- Closes a gripper's air cylinder, guides its rod, and guides the legs of two jaws that slide across in front of it.
- Datum: the shoulder where the 20 mm bore widens to a 22 mm seat; forward is toward the jaws.
- A bore circlip's face stands 4.5 mm forward. The clip goes in after the flange.
- The piston must stop against the flange 5.5 mm behind the datum.
- Rod: 7.96 mm. O-rings: 8 × 1.5 on the rod, 17 × 1.5 in the 20 mm bore.
- Jaw legs slide sideways from 7.5 mm forward, one above and one below. Their inner faces are 4.515 mm from the axis.
- A vertical 5 mm pin in the rod comes back until its centre is 11.5 mm forward. The jaws' necks start there too.
- Worst push: 220 N forward, at 7 bar.
- Quantity: 200 a year.

One piece does three jobs here, so I choose brass: it runs well against both the stainless rod and the hardened jaws. It is turned, and the fork is then milled.

A 19.96 mm spigot, 5.5 mm long, reaches into the bore and forms the piston's stop. Sealing there, and not in the 22 mm seat, keeps the O-ring away from the circlip's groove. The 21.96 mm collar fills the 4.5 mm between shoulder and clip, and passes the 220 N to the clip.

The fork reaches 6 mm further. Its flats are 9 mm apart, so each leg has 0.015 mm of play, and it guides the first 3 mm of the legs. It is 16 mm wide, so the circlip's ring passes over it. The clip's lugs are 4.2 mm deep and reach in to 6.8 mm from the axis on their way through the 22 mm seat, so they must lie over one of the flats, above or below. The pin's back comes to 9 mm forward of the shoulder, while the fork ends at 10.5 mm. A 5.5 mm slot lets the pin in.

The rod's groove gives 13% squeeze for sliding, the outer one 20%, since that ring stands still.

CAD program (FreeCAD, mm):

```python
"""Gripper flange. Z = 0 is the spigot's rear face, where the piston stops, 5.5 mm behind the brief's datum; +Z is forward and X is vertical."""

import FreeCAD as App
import Part
from FreeCAD import Vector

EDGE = 0.3  # broken edges and lead-ins
BIG_SLOT = 2
BIG_DEPTH = 1.3
STATIC_DEPTH = 1.2  # groove depth for an O-ring that stands still
RUN = 0.04  # play of a turned piece in its seat
GRIP_L = 54
CHANNEL_L = 18
CHANNEL_X = GRIP_L - CHANNEL_L
GRIP_BORE = 20
FLANGE_D = 22
FLANGE_X = 23
FLANGE_L = 10
FLANGE_SPIGOT = 5.5
FLANGE_ROD_RING, FLANGE_OUTER_RING = 3, 2.5
FORK_D, FORK_T, FORK_SLOT, FORK_IN = 16, 9, 5.5, 3  # the flange's fork, which stands in the channel and guides both jaws' legs
FORK_L = CHANNEL_X + FORK_IN - FLANGE_X - FLANGE_L
GRIP_ROD = 8  # in one piece with the piston


def lead_in(d):
    return Part.makeCone(d / 2 + EDGE, d / 2 - 0.1, EDGE + 0.1)


def reamed_hole(d, depth):
    return Part.makeCylinder(d / 2, depth).fuse(lead_in(d))


def ring_groove(z, width, inner, outer):
    """A turned groove about Z, between two diameters, with its middle at z."""
    base = Vector(0, 0, z - width / 2)
    return Part.makeCylinder(outer / 2, width, base).cut(Part.makeCylinder(inner / 2, width, base))


def rims(part):
    """All edges of the two faces at the ends of the part along Z."""
    faces = sorted(part.Faces, key=lambda f: f.CenterOfMass.z)
    return faces[0].Edges + faces[-1].Edges


flange = Part.makeCylinder((FLANGE_D - RUN) / 2, FLANGE_L - FLANGE_SPIGOT, Vector(0, 0, FLANGE_SPIGOT))
flange = flange.makeChamfer(0.2, rims(flange))
spigot = Part.makeCylinder((GRIP_BORE - RUN) / 2, FLANGE_SPIGOT)
fork = Part.makeCylinder(FORK_D / 2, FORK_L, Vector(0, 0, FLANGE_L)).common(
    Part.makeBox(FORK_T, FORK_D + 1, FORK_L, Vector(-FORK_T / 2, -(FORK_D + 1) / 2, FLANGE_L))
)
flange = flange.multiFuse([spigot, fork]).removeSplitter()
flange = flange.makeChamfer(EDGE, rims(flange))
flange = flange.cut(reamed_hole(GRIP_ROD, FLANGE_L + FORK_L))
# room for the cross pin
flange = flange.cut(Part.makeBox(FORK_D, FORK_SLOT, FORK_L, Vector(-FORK_D / 2, -FORK_SLOT / 2, FLANGE_L)))
flange = flange.cut(ring_groove(FLANGE_ROD_RING, BIG_SLOT, GRIP_ROD - 1, GRIP_ROD - RUN + 2 * BIG_DEPTH))
flange = flange.cut(ring_groove(FLANGE_OUTER_RING, BIG_SLOT, GRIP_BORE - 2 * STATIC_DEPTH, GRIP_BORE))

result = flange.removeSplitter()
Part.show(result)
```
